- Rides on one upright rail and lifts a turning drive; 23 N in all. 300 a year, clean air.
- Datum: the drive's axis; height 0 is its motor housing's foot (mm).
- Rail block: face x −52, M3 threads at y ±12.5, heights 8 and 28.
- Motor housing: 83 across, bore 70.05, M3 threads at 45° on a 76.5 circle; leads leave at (30.5, 0).
- Lower bearing: 52 across, from −8 to −1, sliding. A spring 51.6 × 47.6, 1.5 high, presses it down with 100 N.
- Lead nut at (−52, −42): barrel 10.2, flange 22, four M3 screws on a 16 circle; 150 N peak.
- Encoder head below: M3 screws at (±7, −45.3).
- Limit flag: M3 screws into a face at y 26.5, x −47.75, heights 13 and 25.
- Cable clip: M3 screw into a face at (25.6, −55, −4).
- Stop bushes, 12 across, at y −24, x −67 to −53.

The rail is upright and the drive stands level, so the piece is an angle: a shelf under the drive and a leg against the rail block. Milling it from one block of 6061 keeps the two square without a joint.

- The shelf is 8 thick and runs out under the lead nut. There its top and underside also meet the stop bushes.
- The leg is 8.5 thick and 43.5 wide. The load gives 23 N × 52 = 1.2 N m, under 4 MPa even across its screw holes.
- The leg's inner face is 2 from the motor housing, so the block's screws are countersunk.
- The bearing seat is 52.01, free enough for the ring to slide. It ends in a shoulder with a 47 bore, 1.5 above the ring, which backs the spring.
- A pilot 2 high, 0.1 under the housing's bore, centres the motor. It is cut in the second set-up, so it must be trued to the bearing seat.

CAD program (FreeCAD, mm):

```python
"""Carriage. The drive's axis is the z axis; the motor housing's foot, height 0 in the brief, lies at z = 112."""

import math
import FreeCAD as App
import Part
from FreeCAD import Vector

YOKE_RING_D = 54
RING_GAP = 0.8
READHEAD_SCREW = (17.5, 7)
YOKE_MOTOR = dict(od=70, stack=10, length=20, gap_d=51, bore=40, rim=2)
CAN_D = 83
CAN_PCD = 76.5
THIN_BEARING = (40, 52, 7)
THIN_BEARING_Z = (104, 139)
YOKE_WAVE, WAVE_SEAT_BORE = dict(od=51.6, bore=47.6, t=0.5, high=1.5, waves=5), 47  # 2.4 high when free
SHELF_Z, SHELF_TOP, PILOT_H, BUSH_AT, BUSH_D = THIN_BEARING_Z[0], 112, 2, (30.5, 0), 6
RAIL_X = -68
BLOCK_Z, BLOCK_H, BLOCK_HOLES = 130, 16, (20, 25)
LEG_T, LEG_Y, LEG_TOP, EAR_R = 8.5, (-17, 26.5), 146, 13
FLAG_SCREWS_Z = (125, 137)
SCREW_AT = (-52, -42)
NUT_PCD = 16
NUT_BARREL = 10.2
SHELF_RIGHT, SHELF_FRONT = 38, SCREW_AT[1] - EAR_R
LEG_X = RAIL_X + BLOCK_H
CONTROLLER_AT = (60, -25, 81)
CLIP_D = 6.4
CLIP_T = 1.2
CLIP_REACH = 10
PILLAR_L = 40
CLIP_H = CLIP_T + CLIP_D / 2
LOOP_X = CONTROLLER_AT[0] - PILLAR_L - CLIP_H
PILOT_PLAY = 0.1
RING_SLIDE = 0.01  # of a housing on the bearing that a spring moves (H7)
PITCH = {2: 0.4, 2.5: 0.45, 3: 0.5, 4: 0.7, 5: 0.8, 6: 1}
CLEAR = {2: 2.4, 2.5: 2.9, 3: 3.4, 4: 4.5, 5: 5.5, 6: 6.6}
X, Y, Z = Vector(1, 0, 0), Vector(0, 1, 0), Vector(0, 0, 1)


def polar(r, angle, z=0, about=(0, 0)):
    return Vector(about[0] + r * math.cos(math.radians(angle)), about[1] + r * math.sin(math.radians(angle)), z)


def circle_of(pcd, count=4, start=45, about=(0, 0)):
    return [polar(pcd / 2, start + 360 * k / count, 0, about) for k in range(count)]


def bore(d, depth, at, way):
    """A hole into a face whose outward normal is way."""
    return Part.makeCylinder(d / 2, depth, at, way * -1)


def tapped(m, depth, at, way):
    """A blind thread, with three pitches of tap drill under it."""
    return [bore(m, depth, at, way), bore(m - PITCH[m], depth + 3 * PITCH[m], at, way)]


def countersunk(m, depth, at, way):
    """Clearance and seat for an ISO 10642 screw."""
    seat = Part.makeCone(1.12 * m, CLEAR[m] / 2, 1.12 * m - CLEAR[m] / 2, at, way * -1)
    return [bore(CLEAR[m], depth, at, way), seat]


def readhead_screws(ring_d):
    return [(side * READHEAD_SCREW[1], -ring_d / 2 - RING_GAP - READHEAD_SCREW[0]) for side in (-1, 1)]


def shelf_outline(z, corner_r=8, hollow_r=2.5):
    """The shelf's edge, counterclockwise from its front left corner."""
    can_r = CAN_D / 2
    left = SCREW_AT[0] - EAR_R + 2
    reach = can_r + hollow_r
    # centres of the hollows where the straight sides meet the can's circle
    right_x = SHELF_RIGHT + hollow_r
    right_y = -math.sqrt(reach**2 - right_x**2)
    back_y = LEG_Y[1] + hollow_r
    back_x = -math.sqrt(reach**2 - back_y**2)
    a = math.degrees(math.atan2(right_y, right_x))
    b = math.degrees(math.atan2(back_y, back_x))

    def line(p, q):
        return Part.LineSegment(Vector(*p, z), Vector(*q, z)).toShape()

    def arc(r, start, end, about=(0, 0)):
        return Part.Arc(*[polar(r, t, z, about) for t in (start, (start + end) / 2, end)]).toShape()

    return Part.Wire([
        line((left + corner_r, SHELF_FRONT), (SHELF_RIGHT - corner_r, SHELF_FRONT)),
        arc(corner_r, 270, 360, (SHELF_RIGHT - corner_r, SHELF_FRONT + corner_r)),
        line((SHELF_RIGHT, SHELF_FRONT + corner_r), (SHELF_RIGHT, right_y)),
        arc(hollow_r, 180, 180 + a, (right_x, right_y)),
        arc(can_r, a, b),
        arc(hollow_r, 180 + b, 270, (back_x, back_y)),
        line((back_x, LEG_Y[1]), (LEG_X, LEG_Y[1])),
        line((LEG_X, LEG_Y[1]), (LEG_X, LEG_Y[0] + hollow_r)),
        arc(hollow_r, 0, -90, (LEG_X - hollow_r, LEG_Y[0] + hollow_r)),
        line((LEG_X - hollow_r, LEG_Y[0]), (left, LEG_Y[0])),
        line((left, LEG_Y[0]), (left, SHELF_FRONT + corner_r)),
        arc(corner_r, 180, 270, (left + corner_r, SHELF_FRONT + corner_r)),
    ])


BOND = 0.05  # bond line round a stator
CAN_SCREWS = circle_of(CAN_PCD)
WAVE_SEAT_Z = SHELF_Z + THIN_BEARING[2] + YOKE_WAVE["high"]
BLOCK_SCREW_PLACES = [Vector(LEG_X + LEG_T, y * BLOCK_HOLES[1] / 2, BLOCK_Z + z * BLOCK_HOLES[0] / 2) for y in (-1, 1) for z in (-1, 1)]
NUT_SCREWS = circle_of(NUT_PCD, about=SCREW_AT)
LEG_MID = LEG_X + LEG_T / 2
FLAG_SCREW_PLACES = [Vector(LEG_MID, LEG_Y[1], z) for z in FLAG_SCREWS_Z]
CARRIAGE_CLIP = Vector(LOOP_X, SHELF_FRONT, (SHELF_Z + SHELF_TOP) / 2)  # the cables rise from it, clear of every edge
CLIP_SCREW_PLACE = CARRIAGE_CLIP + Vector(CLIP_REACH, 0, 0)

shelf = Part.Face(shelf_outline(SHELF_Z)).extrude(Vector(0, 0, SHELF_TOP - SHELF_Z))
leg = Part.makeBox(LEG_T, LEG_Y[1] - LEG_Y[0], LEG_TOP - SHELF_TOP, Vector(LEG_X, LEG_Y[0], SHELF_TOP))
# pilot for the motor housing
pilot = Part.makeCylinder((YOKE_MOTOR["od"] + BOND - PILOT_PLAY) / 2, PILOT_H, Vector(0, 0, SHELF_TOP))
carriage = shelf.fuse(leg).fuse(pilot).removeSplitter()

holes = [
    bore(THIN_BEARING[1] + RING_SLIDE, WAVE_SEAT_Z - SHELF_Z, Vector(0, 0, SHELF_Z), -Z),
    bore(WAVE_SEAT_BORE, LEG_TOP - SHELF_Z, Vector(0, 0, SHELF_Z), -Z),
    bore(BUSH_D, LEG_TOP - SHELF_Z, Vector(*BUSH_AT, SHELF_Z), -Z),  # for the motor's leads
]
for d, points in ((CLEAR[3], CAN_SCREWS), (NUT_BARREL + 0.3, [SCREW_AT]), (3, [*NUT_SCREWS, *readhead_screws(YOKE_RING_D)])):
    for p in points:
        holes.append(bore(d, SHELF_TOP - SHELF_Z, Vector(p[0], p[1], SHELF_TOP), Z))
for place in BLOCK_SCREW_PLACES:
    holes += countersunk(3, LEG_T, place, X)
for place in FLAG_SCREW_PLACES:
    holes += tapped(3, 7, place, Y)
holes += tapped(3, 7, CLIP_SCREW_PLACE, -Y)

for hole in holes:
    carriage = carriage.cut(hole)

result = carriage
Part.show(result)
```
